The front cover of a toy spider forms its head and thorax, hides the drive and takes a child's grip when the 340 g toy is picked up. In mm from the middle of the floor plate's underside (y negative to the front, z up), it sits on a frame with 2.9 mm pegs at (±14, -38), z = 50, and a post for one 2.3 mm screw at (0, -42), z = 46, encloses a plate whose nose is at y = -67.7, and meets the rear shell at a seam that climbs from y = -9, z = 41.5 to y = -31.5, z = 63.6. The front legs need each side open from y = -44 to -27 up to z = 41, and back to y = -23.4 around z = 14, where their rods swing, two eyes 12.5 mm across with 3.4 mm snap stems gripping 3.1 mm must look out at 45° to each side, and 50,000 are made a year.

I build the shell from flat facets that all lean inward toward the top, so it leaves the mould upward with its draft built into the style. It is ABS with a 1.5 mm wall and 2.5 mm outer radii, about 63 mm wide at the bottom.

Three bosses hang inside. Two fit the frame's pegs and one is a screw well, so a single screw holds the head. The well's floor is 1.6 mm thick and takes an ordinary short screw.

The sides are cut away in arches for the front legs. Behind each arch a flap hangs down to z = 7 and hides the drive. Its edges lean 3.2°, because the mould's halves shut on each other there.

The cheeks slope, so each eye gets a round pad that stands 1.6 mm proud and faces exactly 45°. With the wall this gives the stem its 3.1 mm grip. Pad and hole lie across the draw, and a slide on each side forms them.

The model, in FreeCAD:

```python
"""Head shell."""

import math

import FreeCAD as App
import Part
from FreeCAD import Vector

DRAFT = 1.0
PIN_DRAFT = 0.6
SHUT_OFF = 3.2  # the lean of an edge or a blade where the halves of a mould shut on each other
ROOT_R, SMALL_R = 0.75, 0.4  # inside corners: half a wall, or a quarter at low ribs and beside screw heads
SLIP = 0.1  # on a fit that stands still
SCREW_HOLE = 2.6
LUG = 1.6
HEAD_PEGS, HEAD_SEAT = [(-14, -38), (14, -38)], 50
HEAD_SCREW = (0, -42)
SHELL_SEAT = 46
SHELL_WALL = 1.5
HULL_R = 2.5
ARCH_Z = 41.5
SEAM_Y, SEAM_TOP = -9, (-40, 72)  # the seam leans forward, so that the back holds the whole battery hatch
FLAP_AT, FLAP_HEEL = (-22.2, 7), 14  # the lower front corner of the head's flaps, and the height at which their rear edge turns in
HEAD_SLANT = 42.2  # of the cheeks in plan
HEAD = [(1, -70.3, 10, 31.7), (40, -65.5, 10.5, 30.8), (58, -46, 11, 28), (66.5, -24, 9, 16)]  # z, nose y, half nose, half width
EYE_D = 12.5
EYE_Z = 28
EYE_ALONG = 20.5
EYE_FACING = 45
EYE_PAD = 1.6
EYE_PEG = 3.4


def outline(corners, x):
    """A face inside the corners (y, z) or (y, z, radius), upright at x."""
    spots = [Vector(x, c[0], c[1]) for c in corners]
    bends = []
    for k, here in enumerate(spots):
        radius = corners[k][2] if len(corners[k]) > 2 else 0
        if not radius:
            bends.append((here,))
            continue
        a = (spots[k - 1] - here).normalize()
        b = (spots[(k + 1) % len(spots)] - here).normalize()
        half = a.getAngle(b) / 2
        reach = radius / math.tan(half)
        middle = here + (a + b).normalize() * (radius * (1 / math.sin(half) - 1))
        bends.append((here + a * reach, middle, here + b * reach))
    edges = []
    for bend, following in zip(bends, bends[1:] + bends[:1]):
        if len(bend) == 3:
            edges.append(Part.Arc(*bend).toShape())
        edges.append(Part.LineSegment(bend[-1], following[0]).toShape())
    return Part.Face(Part.Wire(edges))


def block(corners, x0, x1):
    """An outline extruded from x0 to x1."""
    return outline(corners, x0).extrude(Vector(x1 - x0, 0, 0))


def post(at, d, z0, z1, draft=0.0):
    """A round post or core pin, d across at z0; it narrows toward z1 by the draft."""
    height = abs(z1 - z0)
    foot, axis = Vector(at[0], at[1], z0), Vector(0, 0, 1 if z1 > z0 else -1)
    if not draft:
        return Part.makeCylinder(d / 2, height, foot, axis)
    return Part.makeCone(d / 2, d / 2 - height * math.tan(math.radians(draft)), height, foot, axis)


def screw_well(at, top, bottom, floor=LUG):
    """A tube that hangs from top to bottom, and its bore."""
    lean = 2 * (top - bottom) * math.tan(math.radians(DRAFT))
    bore = post(at, 5.3 + lean, top, bottom + floor, DRAFT)
    bore = bore.makeFillet(SMALL_R, [e for e in bore.Edges if e.BoundBox.ZMax < bottom + floor + 0.1])
    return post(at, 7.8 + lean, top, bottom, DRAFT), bore


def hull(wall=0.0):
    """Head and thorax, in flat facets; with wall, the room inside, open below."""
    slope = math.tan(math.radians(HEAD_SLANT))
    sections = []
    for z, y, nose, side in HEAD:
        half = [(nose, y), (side, y + (side - nose) * slope), (side, 34)]
        points = [Vector(px, py, z) for px, py in half + [(-px, py) for px, py in reversed(half)]]
        sections.append(Part.makePolygon(points + points[:1]))
    shape = Part.makeLoft(sections, True, True)
    if not wall:
        return shape.makeFillet(HULL_R, [e for e in shape.Edges if e.CenterOfMass.z > HEAD[0][0] + 0.1 and e.CenterOfMass.y < 33.9])
    room = Part.makeBox(80, 114 - wall, 73, Vector(-40, -80, -3))
    for face in shape.Faces:
        u0, u1, v0, v1 = face.ParameterRange
        normal = face.normalAt((u0 + u1) / 2, (v0 + v1) / 2)
        if normal.z > 0.005:
            outside = Part.makeBox(400, 400, 200, Vector(-200, -200, 0))
            outside.Placement = App.Placement(face.CenterOfMass - normal * wall, App.Rotation(Vector(0, 0, 1), normal))
            room = room.cut(outside)
    if wall < SHELL_WALL:
        return room
    return room.makeFillet(HULL_R - SHELL_WALL, [e for e in room.Edges if e.CenterOfMass.z > 0 and e.CenterOfMass.y < 33.9 - wall])


def eye_seat(side):
    """The upright face of a pad on the head's cheek; its z axis points into the head."""
    slant, turn = math.radians(HEAD_SLANT), math.radians(EYE_FACING)
    (z0, y0, nose0, _), (z1, y1, nose1, _) = HEAD[:2]
    along, up = Vector(side * math.cos(slant), math.sin(slant), 0), Vector(side * (nose1 - nose0), y1 - y0, z1 - z0)
    facing = Vector(side * math.sin(turn), -math.cos(turn), 0)
    origin = Vector(side * nose0, y0, z0) + up * ((EYE_Z - z0) / up.z) + along * EYE_ALONG + facing * EYE_PAD
    rotation = App.Rotation(Vector(0, 0, 1), side * EYE_FACING - 90) * App.Rotation(Vector(0, 1, 0), -90)
    return App.Placement(origin, rotation)


def eye_pad(side):
    return post((0, 0), EYE_D, 0, 2.8, -3).transformed(eye_seat(side).toMatrix())


def eye_hole(side):
    return post((0, 0), EYE_PEG + SLIP + 0.08, 0, 4, PIN_DRAFT).transformed(eye_seat(side).toMatrix())


def head_arches():
    """Room for the front legs; a flap hangs between them and the middle legs."""
    lean, (front, foot), rear, heel = math.tan(math.radians(SHUT_OFF)), FLAP_AT, SEAM_Y - 0.3, FLAP_HEEL
    return block([(-50.5, -1), (-46.3, ARCH_Z, 3), (front - (ARCH_Z - foot) * lean, ARCH_Z, 4), (front, foot, 1.5), (-12, foot, 3),
                  (rear - (ARCH_Z - heel) * lean, heel), (rear, ARCH_Z), (120, ARCH_Z), (120, -1)], -120, 120)


def behind_seam():
    return block([(SEAM_Y - 0.3, ARCH_Z), (SEAM_TOP[0] - 0.3, SEAM_TOP[1]), (120, SEAM_TOP[1]), (120, ARCH_Z)], -120, 120)


def shell_well(at):
    return screw_well(at, 72, SHELL_SEAT)


def make_head():
    head = hull().fuse([eye_pad(s) for s in (-1, 1)]).removeSplitter()
    head = head.cut(hull(SHELL_WALL))
    head = head.cut(head_arches()).cut(behind_seam())

    # the screw tube and the peg bosses end within the wall
    tube, bore = shell_well(HEAD_SCREW)
    room = hull(SHELL_WALL / 2)
    bosses = [tube] + [post(at, 5.4, HEAD_SEAT, 66, -PIN_DRAFT) for at in HEAD_PEGS]
    head = head.fuse([boss.common(room) for boss in bosses]).removeSplitter()

    # round the roots of the tube and the bosses
    upright = [f for f in head.Faces if isinstance(f.Surface, Part.Cone) and abs(f.Surface.Axis.z) > 0.99]
    roots = [e for f in upright for e in f.Edges if e.BoundBox.ZMin > HEAD_SEAT + 1]
    head = head.makeFillet(ROOT_R, roots)

    head = head.cut(bore).cut(post(HEAD_SCREW, SCREW_HOLE, SHELL_SEAT, 50))
    room = hull(SHELL_WALL + 0.2)
    for at in HEAD_PEGS:
        head = head.cut(post(at, 3, HEAD_SEAT, HEAD_SEAT + 3))
        head = head.cut(post(at, 3, HEAD_SEAT + 3, 66, PIN_DRAFT).common(room))
    for s in (-1, 1):
        head = head.cut(eye_hole(s))
    return head


result = make_head()
Part.show(result)
```
